An M20 x 1 locknut clamps the bearings on a wafer aligner's spindle. It must not creep, though the spindle starts and stops at up to 1,800°/s² all day. An M3 set screw, 4 mm long, locks it: it runs in radially through the nut's wall, which is 6 mm from the flat to the spindle's thread.

Bare, the screw would bruise that thread, and the nut would not come off cleanly again. The spindle is 303 stainless steel. I need a small piece to go between screw and thread. It has to enter from outside, through the M3 thread with its 2.5 mm core, and the tightened screw should end level with the flat. One a unit, so 300 a year.

The piece has to give way before the spindle does, so it is brass: softer than 303 stainless, yet firm enough to be pressed into the thread's flanks and grip there. It is clamped and never rubs, so it sheds nothing in use.

The rest follows from the hole. At 2.4 mm across it slides through the 2.5 mm core of the M3 thread. At 2 mm long it fills what the 4 mm screw leaves of the 6 mm wall, so the screw ends at the flat. A 0.3 mm chamfer on one end leads it into the hole.

C360 turns freely, so the pad is turned from bar, parted off to length and tumbled to take off the burrs.

The model, in CadQuery:

```python
"""Locknut pad. The set screw presses it into the spindle's thread, which it locks without bruising."""

import cadquery as cq

EDGE = 0.3
NUT_PAD_D, NUT_PAD_L = 2.4, 2  # passes the core of the set screw's thread

result = (
    cq.Workplane("XY")
    .circle(NUT_PAD_D / 2)
    .extrude(NUT_PAD_L)
    .faces(">Z")
    .edges()
    .chamfer(EDGE)
)
```
